- Keeps spilled samples in a centrifuge's chamber from running down round the spindle into the motor and electrics. Datum: spindle axis, and the top of the chamber's raised centre, z = 0.
- The raised centre is 6 mm thick plastic with a 44 mm hole. The part is fitted from above, by hand, with the motor already in place.
- The spindle is 28 mm across. It turns at up to 4,750 rpm and must never be touched, though it sways with the motor.
- Below, the motor's steel plate lies at z = -18. It doesn't rotate, but sways on rubber mounts and sinks about 0.7 mm as they settle. Screw heads stand on it from 29 mm radius outward.
- Above, the rotor's hub begins at z = 27.
- Rooms of 2 to 40 °C; wiped with 70% ethanol.
- One per machine, 1,000 a year.

The seal has to join a fixed floor to a plate that moves, so it is soft and touches only those two. EPDM withstands ethanol, and compression moulding releases its shallow groove and flared lip by stretching.

- **In the floor.** The neck is 45 mm across in the 44 mm hole, so it is squeezed tight. A 61 mm flange lies on top. Below, a bead reaches 1.5 mm past the hole's edge and holds the boot down; its tapered underside lets it be pushed in from above.
- **On the plate.** The lower lip ends at z = -20 when free, 2 mm beyond the plate. After 0.7 mm of settling it is still pressed by 1.3 mm. Its wall thins to about 1.2 mm and flares outward, so it bends easily and hardly loads the mounts.
- **Round the spindle.** The 36 mm bore leaves 4 mm on each side for sway, and about 3.4 mm inside the neck, where the squeeze of the hole closes the bore a little. A collar rises 18 mm, so liquid on the raised centre can't run in, and it stays 8.3 mm below the rotor once the mounts have settled.

The model, in CadQuery:

```python
"""Boot. Its lower lip presses on the motor plate and shuts the chamber off from the base"""

import cadquery as cq

BOWL_WALL = 6
DOME_H = 35
DOME_HOLE = 44
MOUNT_H = 20
PLATE_T = 3
BOOT_PRESS = 2  # the boot's lip, drawn free, follows the plate as the mounts settle under the drive
SPINDLE_D = 28

neck, bore = DOME_HOLE / 2 + 0.5, SPINDLE_D / 2 + 4  # the hole squeezes the neck from 45 to 44 mm across
lip = MOUNT_H + PLATE_T - DOME_H - BOWL_WALL - BOOT_PRESS

result = (
    cq.Workplane("XZ")
    .polyline([
        (bore + 4, lip), (bore + 5.5, lip), (bore + 1.2, lip + 5), (bore + 1.5, -BOWL_WALL - 3), (neck - 1, -BOWL_WALL - 3),
        (neck + 1, -BOWL_WALL - 0.5), (neck + 1, -BOWL_WALL), (neck, -BOWL_WALL), (neck, 0), (neck + 8, 0), (neck + 8, 1.5),
        (neck, 2.5), (bore + 2, 18), (bore, 18), (bore, lip + 4.5),
    ])
    .close()
    .revolve(360, (0, 0, 0), (0, 1, 0))
    # the corner between the flange and the upper sleeve
    .edges(cq.selectors.BoxSelector((-1, -1, 2.4), (1, 1, 2.6)))
    .fillet(1)
)
```
